Three plain corner columns are needed for the welded pedestal of a palletizing robot, 360 a year. Each stands on a 12 mm steel flange and ends level with the underside of a 20 mm top plate, 978 mm above that flange. Two rails, 80 wide and 60 high, butt against its inner faces with their tops at 978. Sheet skins of 2 mm are stitched to its two outer faces. Measured from the outer corner, the front access opening begins 103 mm in, so the column must end before that. An emergency stop puts about 11 kN into one column, as push or pull. The pedestal stands indoors and is knocked by forklifts.

The load is small for any steel section, so joining decides the shape. A square tube of 80 gives the rails a face of their own width and the skins two flat sides, and it leaves 23 mm beside the access opening. With a 5 mm wall the section is about 1,450 mm², so 11 kN makes under 8 MPa. The wall is also thick enough to weld to a 12 mm flange without burning through.

S235 tube welds readily and needs only a saw cut at 978 mm. Nothing is machined: the foot and the rail joints are welded, and precise holes in the pedestal are made after that. The column is painted with the finished weldment.

The part in CadQuery (millimetres):

```python
"""Post. The origin is on the tube's axis at half its length: the flange is at z = -489, the top plate's underside at z = 489."""

import cadquery as cq

BASE_T = 20
BASE_Z = 20
BASE_TOP = BASE_Z + BASE_T
PEDESTAL_TOP = 1050
FOOT_FLANGE_T = 12
FRAME_Z = BASE_TOP + FOOT_FLANGE_T
POST = 80
TUBE_WALL = 5
TUBE_R = 7.5
TOP_T = 20
POST_L = PEDESTAL_TOP - TOP_T - FRAME_Z
w = POST
h = POST
wall = TUBE_WALL
r = TUBE_R
length = POST_L

bore = (
    cq.Workplane("XY")
    .box(w - 2 * wall, h - 2 * wall, length)
    .edges("|Z")
    .fillet(r - wall)
)

result = cq.Workplane("XY").box(w, h, length).edges("|Z").fillet(r).cut(bore)
```
